When a robot's waist overruns, its turret drives a steel dog along a trough in the iron deck. This part keeps the dog down. Measured from the trough's middle and upper rim, the trough is 81 mm wide, 48 deep and 667 long. The dog's foot is 80 wide and 240 long; its head, 44 wide and 70 long with 12 mm root radii, stands up out of the trough. It slides 77 mm each way, then 75 mm more while it crushes a tube. In that stroke one end of the foot lifts with 65 kN, shared by the ledges on both sides of the head. Two blocks hang in the trough 323 mm from the middle, each with two M8 threads 28 mm apart across it. Round the trough the deck has a recess 160 mm wide, 672 long and 20 deep, with 12 mm corner radii and its floor level with the rim, and the turret's lug sweeps 78 mm above the rim. The hall is damp; 400 are needed yearly.

I use one plate of S355, 156 by 668 by 25 mm, plasma-cut and then drilled and counterbored.

The slot must pass the head over its full stroke: 70 + 2 · (77 + 75) = 374 mm. Another 15 mm at each end clears the root radii, which makes 404. Its width of 47 leaves 1.5 mm beside the head and still covers most of both ledges.

Twelve M16 screws stand in two rows, 60 mm from the centre line. Each side is lifted by 32.5 kN about 28 mm inside its row, a moment of 0.92 kN m. If only 100 mm of length carries it, less one 26 mm counterbore, the section modulus is 7,700 mm³ and the stress 119 MPa. A 12 mm plate would pass 500 MPa and yield.

The screw heads are sunk 16 mm, so they lie flush. Four M8 screws near the ends hold the two blocks. Paint keeps off the damp.

The part in build123d (millimetres):

```python
"""Stop cover."""

import math
from collections import namedtuple
from build123d import *

Eye = namedtuple("Eye", "u v r")  # a round end of an outline; its other nodes are corners (u, v, fillet)
Seat = namedtuple("Seat", "plane steps")  # coaxial milled steps (diameter, depth[, FIT]) under a plane
Drilling = namedtuple("Drilling", "at out d depth kind thread pitch", defaults=("drill", 0, 0))
Window = namedtuple("Window", "plane w h r")  # a laser-cut opening
Pocket = namedtuple("Pocket", "plane w h depth")  # a milled recess; with no depth, a milled face
Groove = namedtuple("Groove", "plane d width")  # a ring groove in a bore, under a plane


def polar(radius, degrees):
    return radius * math.cos(math.radians(degrees)), radius * math.sin(math.radians(degrees))


def grid(us, vs):
    return [(u, v) for u in us for v in vs]


CLEARANCE = {3: 3.4, 4: 4.5, 5: 5.5, 6: 6.6, 8: 9, 10: 11, 12: 13.5, 16: 17.5, 20: 22}  # ISO 273
COUNTERBORE = {5: 10, 6: 11, 8: 15, 10: 18, 12: 22, 16: 26}
OVER = 8  # a seat is cleared this far above its face
LEAD_IN = 0.8
POCKET_R = 12
DRILL_POINT = 118


def drilled(plane, spots, d, depth, kind="drill"):
    return [Drilling(plane.from_local_coords(spot), plane.z_dir, d, depth, kind) for spot in spots]


def passing(plane, spots, size, thickness, sunk=0):
    """Clearance holes through a thickness, counterbored if the heads are sunk."""
    holes = drilled(plane, spots, CLEARANCE[size], thickness + 1)
    return holes + (drilled(plane, spots, COUNTERBORE[size], sunk, "flat") if sunk else [])


STOP_FOOT_L = 240
STOP_HEAD = (44, 70, 146)
STOP_PAD = (40, 40, 6)
STOP_BLOCK = (52, 20, 46)
CRUSH_L = 110
CRUSH_STROKE = 75
STOP_TRAVEL = 77
STOP_BLOCK_Y = STOP_TRAVEL + STOP_FOOT_L / 2 + STOP_PAD[2] + CRUSH_L + STOP_BLOCK[1] / 2
STOP_COVER, STOP_SCREWS, STOP_BLOCK_SCREWS = (156, 668, 25), grid([-60, 60], [-240, -120, -40, 40, 120, 240]), grid([-14, 14], [0])
STOP_SUNK = 16
STOP_SLOT = (STOP_HEAD[0] + 3, STOP_HEAD[1] + 2 * (POCKET_R + STOP_TRAVEL + CRUSH_STROKE) + 6)
STOP_END_SCREWS = [(u, side * STOP_BLOCK_Y) for u, _ in STOP_BLOCK_SCREWS for side in (1, -1)]
STOP_COVER_CUTS = [hole for spots, size in ((STOP_SCREWS, 16), (STOP_END_SCREWS, 8))
                   for hole in passing(Plane.XY.offset(STOP_COVER[2]), spots, size, STOP_COVER[2], STOP_SUNK)]


def outline(nodes, inset=0.0):
    """A face bounded by straights and tangent arcs, through filleted corners and round eyes."""
    if sum(a[0] * b[1] - b[0] * a[1] for a, b in zip(nodes, nodes[1:] + nodes[:1])) < 0:
        nodes = nodes[::-1]
    normals = []
    for a, b in zip(nodes, nodes[1:] + nodes[:1]):
        step = (a.r if isinstance(a, Eye) else 0) - (b.r if isinstance(b, Eye) else 0)
        normals.append(math.atan2(b[1] - a[1], b[0] - a[0]) - math.acos(step / math.dist(a[:2], b[:2])))
    arcs = []
    for k, node in enumerate(nodes):
        before, centre, radius = normals[k - 1], Vector(node[:2]), node[2]
        turn = (normals[k] - before) % math.tau
        if not isinstance(node, Eye):
            turn = math.remainder(turn, math.tau)
            radius = math.copysign(radius, turn)
            centre -= Vector(polar(radius / math.cos(turn / 2), math.degrees(before + turn / 2)))
        arcs.append([centre + Vector(polar(radius - inset, math.degrees(before + turn * share))) for share in (0, 0.5, 1)])
    edges = []
    for arc, following in zip(arcs, arcs[1:] + arcs[:1]):
        edges += [Edge.make_three_point_arc(*arc), Edge.make_line(arc[2], following[0])]
    return Face(Wire(edges))


def prism(nodes, plane, w0, w1, edge=0, inset=0.0):
    """An outline on a plane, extruded from w0 to w1 along its normal, its edges rounded."""
    with BuildPart() as part:
        extrude(plane.offset(w0) * outline(nodes, inset), w1 - w0, dir=plane.z_dir)
        if edge:
            fillet([e for face in part.faces().filter_by(Axis((0, 0, 0), plane.z_dir)) for e in face.edges()], edge)
    return part.part


def drum(plane, d, w0, w1):
    return Solid.make_cylinder(d / 2, w1 - w0, plane.offset(w0))


def box_nodes(u0, u1, v0, v1, r):
    return [(u0, v0, r), (u1, v0, r), (u1, v1, r), (u0, v1, r)]


def centred(w, h, r):
    return box_nodes(-w / 2, w / 2, -h / 2, h / 2, r)


def revolved(points, plane=Plane.XY):
    """The solid of a closed profile (radius, height) about a plane's normal."""
    points = [p for k, p in enumerate(points) if math.dist(p, points[k - 1]) > 1e-6]
    return Solid.revolve(Face(Wire.make_polygon([plane.from_local_coords((r, 0, z)) for r, z in points])), 360,
                         Axis(plane.origin, plane.z_dir))


def tap_drill(hole):
    return round(hole.d - hole.pitch + 0.01, 1)


def removed(cut):
    """The metal that a seat, groove, pocket, hole or window takes away."""
    if isinstance(cut, Groove):
        return drum(cut.plane, cut.d, -cut.width, 0)
    if isinstance(cut, Window):
        return prism(centred(cut.w, cut.h, cut.r), cut.plane, -5, 1)
    if isinstance(cut, Pocket):
        return prism(centred(cut.w, cut.h, POCKET_R), cut.plane, -cut.depth, OVER)
    if isinstance(cut, Seat):
        points, level = [(0, OVER)], OVER
        for d, depth, *fit in cut.steps:
            mouth = min(level, 0)
            points += [(d / 2 + LEAD_IN, level), (d / 2 + LEAD_IN, mouth), (d / 2, mouth - LEAD_IN)] if fit else [(d / 2, level)]
            points.append((d / 2, level := -depth))
        return revolved(points + [(0, level)], cut.plane)
    r = (tap_drill(cut) if cut.kind == "tap" else cut.d) / 2
    point = 0 if cut.kind == "flat" else r / math.tan(math.radians(DRILL_POINT / 2))
    thread = [(cut.d / 2, -cut.thread), (r, -cut.thread)] if cut.kind == "tap" else []
    return revolved([(0, 1), (cut.d / 2, 1), *thread, (r, -cut.depth), (0, -cut.depth - point)], Plane(cut.at, z_dir=cut.out))


def machine(cuts):
    """Takes the seats and holes out of the part that is being built."""
    if cuts:
        add([removed(cut) for cut in cuts], mode=Mode.SUBTRACT)


def plate(nodes, t, holes=()):
    """A flat piece cut from plate; holes are (diameter, places)."""
    with BuildPart() as part:
        with BuildSketch():
            add(outline(nodes))
            for d, spots in holes:
                with Locations(*spots):
                    Circle(d / 2, mode=Mode.SUBTRACT)
        extrude(amount=t)
    return part.part


def stop_cover_blank():
    with BuildPart() as part:
        add(plate(centred(*STOP_COVER[:2], 10), STOP_COVER[2]))
        with BuildSketch():
            RectangleRounded(*STOP_SLOT, 4)
        extrude(amount=STOP_COVER[2], mode=Mode.SUBTRACT)
    return part.part


casting = stop_cover_blank()
cuts = STOP_COVER_CUTS

with BuildPart() as part:
    add(casting)
    machine(cuts)

result = part.part
```
